A drone's wing tip has a round bite out of its leading edge, filled by a clear lens. Behind the lens something must close the hollow wing and hold the lamp.
- Datum: the centre of the bite, which lies on the leading edge as seen from above, and 2.8 mm higher.
- Lens: a disc outline of 53.7 mm, solid but for a hole in its rear, 6.2 mm wide and 9 mm deep, that takes the lamp. The opening in both skins is 54.6 mm.
- The skins are about 17 mm apart inside at the lamp, and closer toward the leading edge.
- Lamp: a 5 mm LED with a 5.8 mm flange, on the rear wall of the bite, 27 mm from the datum. It shines through the datum, 37° outboard of straight ahead. Its two leads go back into the wing.
- It carries no load but the lens and its own glue. Rain must stay out.
- 60 a year.

What closes a round bite is a piece of a ring. I draw a full ring, 54 mm inside and 62 mm outside, and keep only what lies between the skins, less 0.15 mm for glue. An arc 4 mm thick is left, whose top and bottom follow the wing's curve. That double curve on so small a piece is why I print it in PA12.

The ring's inside is 0.3 mm smaller in radius than the opening in the skins. So the holder locates the lens, with 0.15 mm round it, and the trimmed edges of the skins don't have to. The other 3.7 mm lie under the skins as a bonding face that keeps water out.

At the lamp I sink a shallow flat of 6.2 mm into the curved wall, so that the LED's flange sits square to its aim. A 4.2 mm hole behind it passes both leads.

CAD program (build123d, mm):

```python
"""Left lamp holder.

x runs outboard, y aft and z up. The origin lies far inboard; the datum, the centre of the bite, is at LIGHT_AT.
"""

import math
from collections import namedtuple
from functools import cache, partial
from build123d import *

WING_NOSE = -80
INCIDENCE = 1.5
SKIN_BOND = 0.15
Foil = namedtuple("Foil", "rows camber incidence wall")
SPAN = 3500
PANEL_X = 900
OUTER_SPAN, TIP_X, OUTER_Z = SPAN / 2 - PANEL_X, 660, -5
CAMBER = 0.22
WING_WALL = 0.7
OUTER_WING = Foil(((0, WING_NOSE, 148, OUTER_Z, 31), (TIP_X, -77, 103, OUTER_Z, 23)), CAMBER, INCIDENCE, WING_WALL)
WING_TIP = Foil((OUTER_WING.rows[-1], *((x, nose, tail, OUTER_Z, thick) for x, nose, tail, thick in (
    (685, -76.5, 101.5, 22.6), (710, -74, 100, 22), (750, -62, 97, 20), (790, -35, 95, 17), (820, -3, 93, 13), (840, 32, 92, 8),
    (OUTER_SPAN, 64, 91, 2.2)))), CAMBER, INCIDENCE, WING_WALL)
RIB_END = 0.97
LIGHT_AT, LIGHT_R, LIGHT_AIM = (770, -50, -3), 27, (0.6, -0.8, 0)
CUT = Mode.SUBTRACT
KEEP = Mode.INTERSECT
X = Vector(1, 0, 0)
Z = Vector(0, 0, 1)


def rod(d, a, b):
    a, b = Vector(a), Vector(b)
    return Solid.make_cylinder(d / 2, (b - a).length, Plane(a, z_dir=b - a))


def post(d, z0, z1, x=0, y=0):
    return rod(d, (x, y, z0), (x, y, z1))


def facing(point, z_dir, x_dir=None):
    return Plane(point, x_dir=x_dir, z_dir=z_dir).location


def solve(f, low, high):
    """Where f, which changes its sign once between low and high, is zero."""
    rising = f(high) > f(low)
    for _ in range(40):
        middle = (low + high) / 2
        low, high = (low, middle) if (f(middle) > 0) == rising else (middle, high)
    return low


def blend(rows, at, knots=None):
    """The row at a station, on curves that pass through the given rows and never overshoot them."""
    knots = knots or [r[0] for r in rows]
    k = max([0] + [i for i in range(len(rows) - 1) if knots[i] <= at])
    rate = lambda i: [(b - a) / (knots[i + 1] - knots[i]) for a, b in zip(rows[i], rows[i + 1])]
    slope = lambda i: [2 * p * q / (p + q) if p * q > 0 else 0 for p, q in zip(rate(max(i - 1, 0)), rate(min(i, len(rows) - 2)))]
    h = knots[k + 1] - knots[k]
    t = (at - knots[k]) / h
    return [(1 + 2 * t) * (1 - t) ** 2 * a + t * (1 - t) ** 2 * h * p + t * t * (3 - 2 * t) * b + t * t * (t - 1) * h * q
            for a, b, p, q in zip(rows[k], rows[k + 1], slope(k), slope(k + 1))]


def steps(a, b, count):
    return [a + (b - a) * k / count for k in range(count + 1)]


def spline(points):
    return Edge.make_spline([Vector(p) for p in points], parameters=list(range(len(points))))


def outward(surface, station, turn, step=0.001):
    """The normal of a surface that is given point by point, along its stations and round each section."""
    lengthwise = surface(station + step, turn) - surface(station - step, turn)
    return lengthwise.cross(surface(station, turn + step) - surface(station, turn - step)).normalized()


def under(surface, station, turn, depth, axis):
    """The point of a section, square to the axis, that lies so deep under the surface."""
    if not depth:
        return surface(station, turn)
    normal = outward(surface, station, turn)
    flat = normal - axis * normal.dot(axis)
    return surface(station, turn) - flat * (depth / flat.dot(flat))


def half_thickness(u):
    """Of a four-digit NACA section that is 1 thick, at the share u of its chord."""
    return 5 * (0.2969 * u ** 0.5 - 0.126 * u - 0.3516 * u ** 2 + 0.2843 * u ** 3 - 0.1036 * u ** 4)


def chord_z(foil, row, y):
    return row[3] - (y - WING_NOSE) * math.tan(math.radians(foil.incidence))


@cache
def foil_row(foil, x):
    return blend(foil.rows, solve(lambda s: blend(foil.rows, s, foil_knots(foil))[0] - x, -20, foil_knots(foil)[-1] + 20), foil_knots(foil))


def foil_knots(foil):
    knots = [0]
    for a, b in zip(foil.rows, foil.rows[1:]):
        knots.append(knots[-1] + math.hypot(b[0] - a[0], b[1] - a[1]))
    return knots


def core_point(foil, x, turn):
    """The inside of a moulded wing, with z from its chord; turn runs from the lower trailing edge (-1) round the nose to the upper (1)."""
    _, nose, tail, _, thick = foil_row(foil, x)
    u, nose, thick = 1 - math.cos(turn * math.pi / 2), nose + foil.wall, thick - 2 * foil.wall
    return Vector(x, nose + u * (tail - nose), thick * (4 * foil.camber * u * (1 - u) + math.copysign(half_thickness(u), turn)))


def on_chord(foil, point):
    """A point whose z counts from the plane of a wing's chords."""
    return point + Z * chord_z(foil, foil_row(foil, point.X), point.Y)


def wing_point(foil, x, turn, depth=0):
    return on_chord(foil, under(partial(core_point, foil), x, turn, depth - foil.wall, X))


def wing_arc(foil, x, start, end, depth, count=16):
    return [wing_point(foil, x, turn, depth) for turn in steps(start, end, count)]


def wing_stations(foil):
    knots = foil_knots(foil)
    return [blend(foil.rows, s, knots)[0] for s in steps(0, knots[-1], 1 if len(knots) == 2 else 18)]


@cache
def wing_body(foil, depth):
    """What lies so deep under a moulded wing's skin, short of the thin trailing edge and tip."""
    end = RIB_END if depth <= foil.wall + SKIN_BOND else 0.9
    sections = [wing_arc(foil, x, -end, end, depth, 32) for x in wing_stations(foil) if foil_row(foil, x)[4] > 11]
    return Solid.make_loft([Wire([spline(points), Edge.make_line(points[-1], points[0])]) for points in sections])


LIGHT_SEAT = facing(Vector(LIGHT_AT) - Vector(LIGHT_AIM) * (LIGHT_R + 0.3), LIGHT_AIM)


@cache
def make_left_lamp_holder():
    """It closes the wing behind the lens."""
    with BuildPart() as holder:
        with BuildSketch(), Locations(LIGHT_AT[:2]):
            Circle(LIGHT_R + 4)
            Circle(LIGHT_R, mode=CUT)
        extrude(amount=30, both=True)
        add(wing_body(WING_TIP, WING_WALL + SKIN_BOND), mode=KEEP)
        add([LIGHT_SEAT * post(6.2, 0, 3), LIGHT_SEAT * post(4.2, -5, 1)], mode=CUT)
    return holder.part


result = make_left_lamp_holder()
```
